When the dock sucks dust into its bag, nothing may slip past the bag's collar to the motor. This part seals that joint, once per dock, 60,000 a year.

Datum: axis of the inlet, z = 0 on the chamber wall, z into the chamber. The inlet in the wall is 32 mm across. A 1.5 mm plate lies on the wall around it, with a 44.2 mm hole for your part. The bag's collar is stiff card, 1.6 mm thick, with its own 32 mm opening. The owner slides it down from above, parallel to the wall, and its near face then stands at z 2. It must go in easily and not catch. Pressure in the inlet is up to 20 kPa higher than in the chamber outside the bag. Expect dry dust and a new bag every few weeks.

A flat gasket would be rubbed sideways by each new collar, so I use a thin cone that the card can slide over. It is compression moulded in EPDM, which stays flexible and doesn't mind dust.

The foot is a ring of 44 mm outside and 39.6 mm inside, bonded to the wall within the plate's hole. From its outer edge a lip about 0.8 mm thick leans inwards and up to z 2.6. The card arrives on this slope, rides up it and bends the lip back by 0.6 mm. Lower down it meets the lip's edge from inside, so catching there must be tested.

The lip leans towards the axis, so the higher inlet pressure gets behind it and presses it against the card. At 20 kPa on the ring between radius 17 and 19.8 mm, 324 mm², that adds up to 6.5 N. The lip's edge stays outside the 32 mm opening, clear of the dust stream.

The part in OpenSCAD (millimetres):

```openscad
// Bag seal. Conical lip round the inlet: the collar slides down over it and bends it back 0.6, and the inlet's pressure helps it.

$fn = 96;

CARD = 1.6;
CARD_SLOT = 3.6;

tip = CARD_SLOT - CARD + 0.6;

rotate_extrude()
    polygon([[19.8, 0], [22, 0], [22, 1.1], [17, tip], [16.8, tip - 0.8], [19.8, 0.9]]);
```
